In each stage of a coolant pump, a ring round the impeller's eye limits the leak from the pressure side back to the inlet.

- Datum: the chamber floor on which the ring lies. The floor has a 41 mm hole.
- The eye is a steel collar, 37.6 mm outside, turning at 3,450 rpm. It passes right through the ring, to 1 mm below the datum.
- A fixed retainer forms a pocket over the ring, 47 mm across and 3.5 mm high, with a 41 mm hole in its roof.
- The eye may sit a few tenths of a millimetre off the pocket's centre. At assembly the chamber is pushed over the eye blind.
- Pressure across the ring: up to 1.2 bar.
- Coolant with fines, up to 90 °C; the collar may touch the ring.
- 40,000 a year.

Because the eye can touch, the ring should be soft and slippery: PTFE, parted from tube and chamfered on a lathe.

A ring fixed in place would need the eye's true position. This one floats. It is 46 mm outside in the 47 mm pocket and 3 mm thick under the 3.5 mm roof, so it can shift 0.5 mm each way. The pressure holds it down on the floor. Its 38.1 mm bore leaves 0.25 mm a side round the collar.

Both ends of the bore have a 0.7 mm chamfer. With the ring pushed fully aside, a sharp bore edge would stand at 19.05 − 0.5 = 18.55 mm, in the way of the collar's 18.8 mm radius. The chamfer opens that to 19.25 mm, so the collar enters and centres the ring.

PTFE grows more than steel: at 90 °C the gap widens by about 0.14 mm a side, and the leak grows with it.

The model, in CadQuery:

```python
"""Neck ring. Its chamfers reach further than it floats, so the impeller's eye centres it."""

import cadquery as cq

EYE_D = 36
SHROUD_T = 0.8
NECK_RING_D = 46
NECK_RING_T = 3
NECK_GAP = 0.25
NECK_LEAD = 0.7
NECK_RING_BORE = EYE_D + 2 * (SHROUD_T + NECK_GAP)

ring = (
    cq.Workplane("XY")
    .circle(NECK_RING_D / 2)
    .circle(NECK_RING_BORE / 2)
    .extrude(NECK_RING_T)
    .edges(cq.selectors.RadiusNthSelector(0))
    .chamfer(NECK_LEAD)
)

result = ring
```
